Four of these posts hold the removable lid of a battery box on an outdoor robot, and 320 are needed a year. Measured from the inner face of the box's 3 mm back plate, the lid's underside rests at 91 mm, and between 57 and 59 mm the post passes a body panel through an 18 mm hole. The back plate has a 6.6 mm hole on the post's axis and the lid an 8.5 mm one, the lid's seal pushes outward with about 40 N at each post, and the lid comes off at every battery service in wet, dirty conditions.

Forty newtons is little; length, access and repeated opening decide this part. It is a plain bar, 91 mm long, so its end stops the lid at the right squeeze of the seal. At 16 mm diameter it passes the panel's hole with 1 mm to spare all round, and gives the lid a broad seat under its oversize hole.

The 6.6 mm hole calls for M6. Both ends are tapped 16 mm deep, more than two and a half diameters, because aluminium threads wear when a lid is opened often. The threads are blind, so no water runs through the post. It is 6061-T6 bar, faced, drilled and tapped on a lathe, with 0.5 mm chamfers, then anodised.

CAD program (CadQuery, mm):

```python
"""Lid post."""

from math import radians, tan
import cadquery as cq

SKIN = 2
TUBE_DEEP = 60
LINING = SKIN + TUBE_DEEP
BOX_SHEET = 3
BOX_BACK = LINING - BOX_SHEET
LID_WALL = 3
LID_SEAT = 35
POST_D, POST_LENGTH, POST_THREAD = 16, BOX_BACK + LID_SEAT - LID_WALL, 16
PITCH = {3: 0.5, 4: 0.7, 5: 0.8, 6: 1, 8: 1.25, 10: 1.5}


def tapped(d, depth):
    """Blind threads, drilled three pitches deeper.

    The holes end in the point of a 140 degree drill.
    """
    drill_r = (d - PITCH[d]) / 2
    drilled = depth + 3 * PITCH[d]
    return (
        cq.Workplane("XZ")
        .polyline([
            (0, 0),
            (d / 2, 0),
            (d / 2, -depth),
            (drill_r, -depth),
            (drill_r, -drilled),
            (0, -drilled - drill_r * tan(radians(20))),
        ])
        .close()
        .revolve(360, (0, 0, 0), (0, 1, 0))
    )


def make_lid_post():
    thread = tapped(6, POST_THREAD)
    return (
        cq.Workplane("XY")
        .circle(POST_D / 2)
        .extrude(POST_LENGTH)
        .faces("<Z or >Z")
        .edges()
        .chamfer(0.5)
        .cut(thread.translate((0, 0, POST_LENGTH)))
        .cut(thread.rotate((0, 0, 0), (1, 0, 0), 180))
    )


result = make_lid_post()
```
